The air cushion of a cylinder takes most of the energy; this piece takes the rest, metal to metal contact being ruled out.
- It lies in a piston recess 49 mm across and 3 mm deep, round a 25.96 mm neck. A 29.96 mm shoulder sits 5 mm above the recess floor and must keep it from falling out.
- It strikes a flat face with a 33 mm opening in the middle. A small air hole there, 23.2 mm from the axis at its near edge, must stay uncovered. An air groove 5 mm wide and 1 mm deep runs across the face from the opening to just past that hole.
- Each stop brings 1.3 J, with 2.9 kN of thrust and weight still pushing. At most 2 mm of travel.
- Greased, 0 to 60 °C. 3,000 a year.

A flat ring is enough, so it can be cut from sheet on a steel-rule die, hole and outline in one stroke. At 3,000 a year that avoids a rubber mould. Nitrile stands the grease, and 90 Shore A is stiff enough for the 2 mm of travel.

The thickness of 5 mm fills the space under the shoulder and leaves 2 mm proud of the piston. The 26 mm hole fits the neck and is covered by the shoulder all round. Outside, 45 mm keeps 0.7 mm clear of the air hole while unsqueezed and leaves 2 mm of recess to bulge into. At the peak it may bulge past the hole's near edge; the groove then keeps the hole open.

I reckon on about 6 kN/mm. At 1.3 mm it has stored 5 J, which matches 1.3 J plus 2.9 kN over 1.3 mm, and the peak is 8 kN. That stiffness is an estimate to be tested.

CAD program (CadQuery, mm):

```python
"""Buffer."""

import cadquery as cq

BUFFER_D = 45
BUFFER_T = 5
SLEEVE_SEAT_D = 26

inner_d = SLEEVE_SEAT_D
outer_d = BUFFER_D
thick = BUFFER_T

ring = cq.Workplane("XY").circle(outer_d / 2).circle(inner_d / 2).extrude(thick)

result = ring
```
